This is the roof of a quadcopter's body and also its battery deck. Yearly need: 3,000, one per frame. Sizes are in mm from the frame's centre, x forward, y left.

It is screwed from above with M3 to eight posts at (68, ±13.5), (31, ±12.5), (-31.5, ±15) and (-61.5, ±13.5). Two upright camera plates push square-cornered tabs, 7 x 1.5, up into it at x = 42 and 59, y = ±14.75. Between them a camera looks forward and up to 45 degrees upwards from x = 50, so its view must stay open.

A 250 g battery lies on top, held by a 20 wide strap around x = -6.5 that is shifted to balance the pack. It presses with 15 N and pulls up with 60 N. An SMA antenna socket (1/4-36 thread) sits at the tail.

Propellers sweep circles of radius 76.2 about (±100, ±100); keep 10 away.

The strap's pull sets the strength. It passes through two slots, 42.5 mm long, and bears under the 30 mm of deck between them, with about 20 mm of shift for balance.

In 2 mm carbon-epoxy sheet, 60 N bends the deck between the posts at x = 31 and -31.5. At the weakest section, by the edge of a window, and without counting the rails outside the slots, that is 847 N mm / 6.3 mm³ = about 135 MPa of 500.

The plate is routed, 146 mm long and 41 mm wide at the strap. It narrows to 34.4 mm at the nose, which leaves 12 mm to the propellers. Ahead of x = 45.5 it forks, so the camera looks up between two prongs that still reach the nose posts. Tab slots are 7.15 x 1.7 mm with relieved ends for the square corners. A 6.5 mm hole at the tail takes the antenna socket, and short slots take cable ties.

CAD program (CadQuery, mm):

```python
"""Top plate. Roof of the cage and battery deck, forked over the camera."""

import cadquery as cq

PLATE_T = 2
POSTS = {"nose": (68, 13.5), "front": (31, 12.5), "rear": (-31.5, 15), "tail": (-61.5, 13.5)}  # left one of each pair
M3_CLEAR = 3.2
BODY_HALF_W = 17.2
CORNER_R, FORK_HALF_W = 3.5, 9.8
NOSE_X = POSTS["nose"][0] + CORNER_R
FORK_X = 45.5
TOP_EDGE = [  # left half from tail to fork: x, y, corner radius
    (-68, 0, 0), (-68.5, 4, 4), (-75, 6, 0.8), (-73, 9.5, 3), (-68.5, 10.5, 2.5), (-64.5, 16.5, 5),
    (-40, 16.5, 40), (-32.5, 18, 5), (-29.5, 20.5, 2), (17, 20.5, 5), (23, 18.3, 15), (32, BODY_HALF_W, 40),
    (NOSE_X, BODY_HALF_W, CORNER_R), (NOSE_X, FORK_HALF_W, CORNER_R), (FORK_X, FORK_HALF_W, 1.5), (FORK_X, 0, 0),
]
SLOT_W = 2
STRAP_SLOT_AT, STRAP_SLOT_L = (-6.5, 16), 42.5  # takes a 20 mm battery strap
TIE_SLOT_X, TIE_SLOT_PITCH, TIE_SLOT_L = -14.8, 7.8, 5.2
CROSS_SLOT_X, CROSS_SLOT_L = 36, 17
TOP_WINDOWS_X, TOP_WINDOW_PITCH, TOP_WINDOW = 7.7, 15, (10.5, 16.5)
WINDOW_R = 2
MOUNT_SQUARE, MOUNT_HOLE_D = 24, 2.5
TOP_KITE = [(-44.3, 0, 1), (-37, 5.5, 1.5), (-24, 0, 1)]
TOP_LEAF = [(-57.5, 1.7, 1), (-47.7, 1.7, 2), (-34.5, 11.5, 1), (-46.7, 9.7, 3)]
ANTENNA_D = 6.5  # SMA socket, 1/4-36 thread
CAMERA_T = 1.5
CAMERA_BAY = 28  # full-size FPV camera, 28 over its M2 side mounts; 19 and 22 cameras fit in their own 28 bracket
TAB_L, SLOT_RELIEF_W = 7, 1
TAB_END_PLAY, TAB_SIDE_PLAY = 0.15, 0.2  # along the slot, between routed faces; across it, on the sheet's thickness
TAB_SLOT_L, TAB_SLOT_W = TAB_L + TAB_END_PLAY, CAMERA_T + TAB_SIDE_PLAY
TOP_TABS_X = (42, 59)


def square(side, x=0):
    """The four corners of a square about a point on the centre line."""
    return [(x + i * side / 2, j * side / 2) for i in (1, -1) for j in (1, -1)]


def pairs(*points):
    """Each point and its mirror image across the centre line."""
    return [(x, side * y) for x, y in points for side in (1, -1)]


CAMERA_Y = (CAMERA_BAY + CAMERA_T) / 2
POST_XY = pairs(*POSTS.values())
TOP_TAB_XY = pairs(*[(x, CAMERA_Y) for x in TOP_TABS_X])
TAB_RELIEF_XY = [(x + k * (TAB_SLOT_L - SLOT_RELIEF_W) / 2, y) for x, y in TOP_TAB_XY for k in (1, -1)]
STRAP_SLOT_XY = pairs(STRAP_SLOT_AT)
TIE_SLOT_XY = square(TIE_SLOT_PITCH, TIE_SLOT_X)
TOP_WINDOW_XY = [(TOP_WINDOWS_X + k * TOP_WINDOW_PITCH / 2, 0) for k in (1, -1)]


def both_sides(half):
    """A left half that starts and ends on the centre line, closed by its mirror image."""
    corners = half + [(x, -y, r) for x, y, r in reversed(half) if y]
    return [(x, y, r) for x, y, r in corners if y or r]


def corner(face, x, y):
    """The face's vertex nearest to a point."""
    return min(face.Vertices(), key=lambda v: (v.Center() - cq.Vector(x, y, 0)).Length)


def rounded(corners):
    """A plate-thick polygon of (x, y, radius) corners."""
    outline = cq.Wire.makePolygon([cq.Vector(x, y, 0) for x, y, _ in corners], close=True)
    face = cq.Face.makeFromWires(outline)
    for x, y, r in corners:
        if r:
            face = face.fillet2D(r, [corner(face, x, y)])
    return cq.Workplane(obj=face.outerWire()).toPending().extrude(PLATE_T)


plate = rounded(both_sides(TOP_EDGE))

# screw holes and the antenna's hole
plate = (
    plate
    .pushPoints(POST_XY).circle(M3_CLEAR / 2).cutBlind(PLATE_T)
    .pushPoints(square(MOUNT_SQUARE, TOP_WINDOWS_X)).circle(MOUNT_HOLE_D / 2).cutBlind(PLATE_T)
    .pushPoints([(POSTS["tail"][0], 0)]).circle(ANTENNA_D / 2).cutBlind(PLATE_T)
)

# slots for the battery strap, cable ties and the camera plates' tabs
plate = (
    plate
    .pushPoints(STRAP_SLOT_XY).slot2D(STRAP_SLOT_L, SLOT_W).cutBlind(PLATE_T)
    .pushPoints(TIE_SLOT_XY).slot2D(TIE_SLOT_L, SLOT_W).cutBlind(PLATE_T)
    .pushPoints([(CROSS_SLOT_X, 0)]).slot2D(CROSS_SLOT_L, SLOT_W, 90).cutBlind(PLATE_T)
    .pushPoints(TOP_TAB_XY).rect(TAB_SLOT_L, TAB_SLOT_W).cutBlind(PLATE_T)
    # relieved at both ends so that the tab's square corners seat
    .pushPoints(TAB_RELIEF_XY).slot2D(TAB_SLOT_W + SLOT_RELIEF_W, SLOT_RELIEF_W, 90).cutBlind(PLATE_T)
)

# windows
windows = (
    cq.Workplane("XY")
    .pushPoints(TOP_WINDOW_XY)
    .rect(*TOP_WINDOW)
    .extrude(PLATE_T)
    .edges("|Z")
    .fillet(WINDOW_R)
)
plate = plate.cut(windows).cut(rounded(both_sides(TOP_KITE)))
for side in (1, -1):
    plate = plate.cut(rounded([(x, side * y, r) for x, y, r in TOP_LEAF]))

result = plate
```
